In a table tennis robot, returned balls roll into a trough. This part gathers them in the trough's middle and leads them to a pickup wheel. Datum: trough centreline, front wall's inner face (y = 0), table height (z = 0).

- Balls: 40 mm, 2.7 g, easily held by static charge. They must roll to the wheel unaided.
- Support: two level ledges at z = -105.5, from x = ±65 to ±76.5, each ending at a 3 mm step up. Screw bosses for 2.9 mm screws at x = ±71, y = 16 and 144.
- Trough bottom between the ledges: z = -168.
- Pickup: ring wall of 59.5 mm inner radius about x = 0, z = -102. Its front is at y = 160 and its back wall at y = 197.5. Below z = -142 the ring is open, 76 mm wide in front and narrowing 3° a side; this part must fill that gap.
- Load: 8 N of balls.
- 15,000 a year.

The balls must keep rolling and must not cling, so I mould the floor in an antistatic grade of PP.

A round channel does the gathering. Its radius is the ring wall's 59.5 mm, so the two curves match. It falls 6° toward the wheel and meets the ring's height at y = 186, between the ring's front and its back wall. At the ring's front it still lies 2.7 mm higher. A ball that has rolled up to the back wall touches the floor 20 mm before it, at about y = 177, where the channel is still about 0.9 mm higher. So when the wheel sweeps the ball sideways onto the ring wall, it steps down and never up. At its rear end the underside is at about z = -165, 3 mm above the trough's bottom.

Flat flanges, 2.5 mm thick, lie on the ledges. Their top stays 0.5 mm below the trough's step, so balls roll down onto them and never against an edge. Their lower outer edges are rounded to sit in the trough's coved corners.

A tongue runs on under the wheel. It is 74.8 mm wide at its start and tapers 3° a side, with about 0.6 mm of play in the gap. Four 3.2 mm holes with 90° countersinks 6.5 mm across take countersunk 2.9 mm screws, whose heads stay just below the flanges' top. In plain holes, pan heads would stand 2.4 mm above the flanges, where the balls roll in, and a slow ball could stop against one. The countersinks are 1.65 mm deep, which leaves 0.85 mm of the flange beneath them. Everything opens upward, so the mould needs no slides.

The part in CadQuery (millimetres):

```python
"""Collector floor. Here y counts from the table's edge: the front wall's inner face, the brief's y = 0, is at y = 26."""

from math import radians, tan
import cadquery as cq

SHUT_OFF = 3  # draft of open ends and windows, where a mould's halves meet


def slope(depth, angle):
    return depth * tan(radians(angle))


def both(*spots):
    """The spots and their mirror images across the middle."""
    return [(s * u, v) for u, v in spots for s in (1, -1)]


TABLE = 200  # playing surface above the base's feet
COLUMN_Y = 202  # axis of the ball queue
WALL = 2.5
COVE = WALL / 2
CLEAR = {2.2: 2.5, 2.9: 3.2, 3.5: 3.9}
SINK = 6.5  # across the 90 degree countersinks, for countersunk 2.9 screws
FACE_Y, CHANNEL = -16, 21.5  # the ring wall's front and its back wall, from COLUMN_Y
PICKUP = (0, -102)
RING = 59.5
RING_GAP = 38
FRONT_Y = 26
REAR_Y = 256
LEDGE_X = 76.5
LEDGE_Z = -105.5
SCOOP_SCREWS, SCOOP_RISE, SCOOP_Y = [(71, 42), (71, 170)], 6, COLUMN_Y + 10  # at SCOOP_Y the channel is level with the ring wall


def scoop_body(r):
    """A round channel that falls toward the pickup wheel and runs on under it."""
    rear = COLUMN_Y + CHANNEL - 0.3
    run = FRONT_Y + 0.5 - rear
    centre = (0, rear, PICKUP[1] - slope(rear - SCOOP_Y, SCOOP_RISE))
    ring = cq.Workplane("XZ", origin=centre).circle(r).val()
    return cq.Workplane(obj=cq.Solid.extrudeLinear(ring, [], cq.Vector(0, run, slope(-run, SCOOP_RISE))))


top, mouth, tongue = LEDGE_Z + WALL, COLUMN_Y + FACE_Y - 0.3, RING_GAP - 0.6

half = [(LEDGE_X, 0), (LEDGE_X, mouth), (tongue, mouth), (tongue - slope(REAR_Y - mouth, SHUT_OFF), REAR_Y)]
plan = (
    cq.Workplane("XY", origin=(0, 0, top - 0.5))
    .polyline(half + [(-x, y) for x, y in reversed(half)])
    .close()
    .extrude(-TABLE)
)
ledge = (
    cq.Workplane("XY", origin=(0, FRONT_Y + 0.5, LEDGE_Z))
    .box(2 * (LEDGE_X - 0.4), mouth - FRONT_Y - 0.5, WALL, centered=(True, False, False))
    .edges("|Y and <Z")
    .fillet(COVE)
)

floor = (
    scoop_body(RING + WALL)
    .intersect(plan)
    .union(ledge)
    .cut(scoop_body(RING))
    .copyWorkplane(cq.Workplane("XY", origin=(0, 0, top)))
    .pushPoints(both(*SCOOP_SCREWS))
    .cskHole(CLEAR[2.9], SINK, 90)  # no screw head stands in the balls' way
)

result = floor
```
